When a drive carrier is shut, its front lever must stay shut until someone presses here. Coordinates: x from the carrier's left-hand divider, y backwards from the rack ears' face, z from the carrier's underside.

The button turns on a 2 mm steel pin at x = 57.5, y = 6.5, between cheeks whose inner faces are at z = 1.2 and 15.6. A wall stands behind at y = 13, and a pillar at x = 73.8. The corners between wall and cheeks are rounded to 0.6 mm. The lever's body ends at x = 61.5, where its back is at y = 2.9. From it a tongue reaches further right, its front face on an arc of 7.7 mm radius about the pin, between 59 and 43 degrees forward of the x direction.

A coil spring, 4 mm outside and 3.1 inside, pushes forward from the wall at x = 69.2, z = 8.4. It is 12.4 long at rest, with 1.9 N, and gains 0.86 N for each millimetre. A finger should need under 10 N. The front face belongs at y = -1. It must be easy to spot. 40,000 a year.

Press to release, and never release by pulling the lever: that sets the lip's shape. It covers the tongue on an arc about the button's own pin, so the lever's pull goes through the pin and can't turn the button.

The lip starts at 54 degrees and the tongue ends at 43. Rocking the button 16 degrees therefore clears it with 5 to spare. A toe 5.5 mm beside the pin then stops on the wall. At rest the foot's other corner lies on the wall, and the part between stands 0.3 mm clear so that it can't bind.

The spring sits on a tapered peg 11.7 mm from the pin. At the middle of the face, 9.25 mm out, the finger needs 2.4 N at first and 5.9 N at the stop.

It is moulded in green PC-ABS, with draft both ways from half height and a raised arrow on the face.

CAD program (FreeCAD, mm):

```python
"""Button."""

import FreeCAD as App
import Part
from FreeCAD import Vector
from math import cos, degrees, radians, sin, tan

PLAY = 0.2
DRAFT = 0.6
TRAY_H = 16.8
PLATE = 1.2
CORNER_R = PLATE / 2
FACE, BLOCK_Y, MID = -1, (13, 14.5), TRAY_H / 2
LEVER_Z = (1.35, 15.45)
BUTTON_X, BUTTON_PIN, BUTTON_BACK, BUTTON_ROCK = (62, 71.5), (57.5, 6.5), 0.6, 16
BUTTON_TOE = 5.5  # the pressed button stops on its toe, so far beside its pin that it cannot wedge
FOOT_RELIEF = 0.3  # behind its pin the button's foot stands clear of the wall
LIP_R, LIP_ARC = 7.7, (-54, -43)  # the button's lip holds the lever on an arc about its pin
PIN_D = 2
SPRING_X = 69.2


def on_lip(angle, play=0):
    """A point of the arc on which the lever's tongue meets the button's lip."""
    return BUTTON_PIN[0] + (LIP_R + play) * cos(radians(angle)), BUTTON_PIN[1] + (LIP_R + play) * sin(radians(angle))


def drafted_prism(points, z, height, draft):
    """A prism on a counterclockwise outline, narrowing upwards, with cones at its inner corners."""
    inset = height * tan(radians(draft))
    base = [Vector(x, y, z) for x, y in points]
    count = len(base)
    normals = []  # of the sides, pointing into the outline
    for i in range(count):
        side = base[(i + 1) % count] - base[i]
        normals.append(Vector(-side.y, side.x, 0).normalize())

    starts, ends = [None] * count, [None] * count  # of the sides' upper edges
    faces, arcs = [], {}
    for i, corner in enumerate(base):
        before, after = normals[i - 1], normals[i]
        top = corner + Vector(0, 0, height)
        if before.cross(after).z > 0:
            starts[i] = ends[i - 1] = top + (before + after) * (inset / (1 + before.dot(after)))
        else:
            ends[i - 1] = top + before * inset
            starts[i] = top + after * inset
            middle = top + (before + after).normalize() * inset
            arcs[i] = Part.Arc(ends[i - 1], middle, starts[i]).toShape()
            slope = Part.makeLine(corner, ends[i - 1])
            cone = slope.revolve(corner, Vector(0, 0, -1), degrees(before.getAngle(after)))
            faces.extend(cone.Faces)

    rim = []
    for i in range(count):
        following = base[(i + 1) % count]
        faces.append(Part.Face(Part.makePolygon([base[i], following, ends[i], starts[i], base[i]])))
        if i in arcs:
            rim.append(arcs[i])
        rim.append(Part.makeLine(starts[i], ends[i]))

    faces.append(Part.Face(Part.makePolygon(base + [base[0]])))
    faces.append(Part.Face(Part.Wire(rim)))
    shell = Part.makeShell(faces)
    shell.sewShape()
    return Part.makeSolid(shell)


(px, py), (left, right), back, seat = BUTTON_PIN, BUTTON_X, BUTTON_BACK, BLOCK_Y[0]
toe = py + (seat - py - BUTTON_TOE * sin(radians(BUTTON_ROCK))) / cos(radians(BUTTON_ROCK))

# face with its lip, crank round the lever's tip and hub; the foot rocks between two stops
outline = [
    (left, FACE), (right, FACE), (right, back), (left + 4.5, back), (left + 4.5, 4.4), (left + 2.5, py),
    (px + 2.2, py + 0.6), (px + 1, py + 2.4), (px + 1, py + 3.4),
    (px + BUTTON_TOE, toe - 1.4), (px + BUTTON_TOE, toe), (px, seat - FOOT_RELIEF), (px - 3, seat), (px - 3, seat - 1.4),
    (px - 1.2, py + 3.4), (px - 2.3, py + 1), (px - 2.3, py - 1.2), (px - 1.1, py - 2.4),
    (left + 1.2, py - 2.4), (left + 2.3, 3), (left + 2.3, 1.5),
    on_lip(LIP_ARC[1] + 2, 0.08), on_lip(LIP_ARC[0], 0.08),
]
half = drafted_prism(outline, MID, MID - LEVER_Z[0], DRAFT)
foot_edges = []
for edge in half.Edges:
    if edge.Length < 0.2:
        continue
    center = edge.CenterOfMass
    if center.z > LEVER_Z[1] - 0.01 and px - 2 < center.x < px + 4 and seat - 1.5 < center.y < seat:
        foot_edges.append(edge)
half = half.makeChamfer(CORNER_R, foot_edges)  # the foot clears the rounded corners between wall and cheeks
button = half.fuse(half.mirror(Vector(0, 0, MID), Vector(0, 0, 1)))

spring_peg = Part.makeCone(
    2.8 / 2, 2.8 / 2 - 2 * tan(radians(10)), 2, Vector(SPRING_X, back - PLAY, MID), Vector(0, 1, 0)
)

# raised arrow
arrow_points = [
    Vector(x, FACE + PLAY, z) for x, z in [(left + 1, MID - 5.6), (right - 0.7, MID), (left + 1, MID + 5.6)]
]
arrow = Part.Face(Part.makePolygon(arrow_points + [arrow_points[0]])).extrude(Vector(0, -0.8, 0))

pivot_hole = Part.makeCylinder((PIN_D + 0.15) / 2, TRAY_H, Vector(px, py, 0))

result = button.fuse(spring_peg).fuse(arrow).cut(pivot_hole).removeSplitter()
Part.show(result)
```
